Job: keep the outer ring of a thin crossed roller bearing in its housing, in the roll joint of a robot gripper.

Datum: the bearing's end face, z outward.
- Bearing: 41 mm outside. Its inner ring ends at a radius of 16.8 mm and turns against the outer one.
- The housing has a pocket 56 mm across around the bearing, from z = 0 to 2, with four M2.5 threads on a 48 mm circle at 45 degrees.
- A gear's collar, 33 mm across, turns in the middle.
- The gear's face passes over the pocket at z = 2.5, out to a radius of 20.7 mm, and its pinion sweeps further out at the same height.
- The pinion's motor hangs on a bridge, whose two feet stand on the housing at z = 2 and reach up to 1.8 mm in over the pocket's edge.
- Load: gripper and payload pull with 22 N, and tip the bearing with about 2 N m.
- Quantity: five a year.

With gear and pinion passing half a millimetre above the pocket, and the bridge's feet lying right on its edge, nothing may stand out of it. The cap is therefore a flat ring 2 mm thick, flush with the housing, held by countersunk screws. Their heads take 1.35 mm of the thickness.

The outside is 55.9 mm, an easy fit in the pocket, since the bearing is centred by its own seat. The bore of 38.4 mm lets the ring lap 1.3 mm over the outer ring. That is enough for loads this small, and it stays 2.4 mm away from the inner ring and 2.7 mm from the gear's collar.

It is turned from 6061 and drilled. The pocket's depth is measured with the bearing in, and the cap is faced to that depth or up to 0.05 mm less, since a cap that stood proud would tilt the bridge. The only edge that matters is the outer one at the back, which has a 0.3 mm chamfer to clear the pocket's corner.

CAD program (CadQuery, mm):

```python
"""Bearing cap. Here z counts from the wrist's axis: the bearing's end face, z = 0 in the brief, lies at z = 28."""

import cadquery as cq

HAND_BEARING_Z = 23
CAP_RING_D = 56
CAP_CIRCLE = 48
HAND_FLOOR = 30
HAND_BEARING = (30, 41, 5)
CLEARANCE = {2: 2.4, 2.5: 2.9, 3: 3.4, 4: 4.5, 5: 5.5, 6: 6.6, 8: 8.4}

HAND_BEARING_END = HAND_BEARING_Z + HAND_BEARING[2]

result = (
    cq.Workplane("XY", origin=(0, 0, HAND_BEARING_END))
    .circle(CAP_RING_D / 2 - 0.05)
    .circle(19.2)
    .extrude(HAND_FLOOR - HAND_BEARING_END)
    .faces("<Z")
    .edges(cq.selectors.RadiusNthSelector(-1))
    .chamfer(0.3)
    .faces(">Z")
    .workplane(origin=(0, 0, HAND_FLOOR))
    .polarArray(CAP_CIRCLE / 2, 45, 360, 4)
    .cskHole(CLEARANCE[2.5], 2.24 * 2.5, 90)
)
```
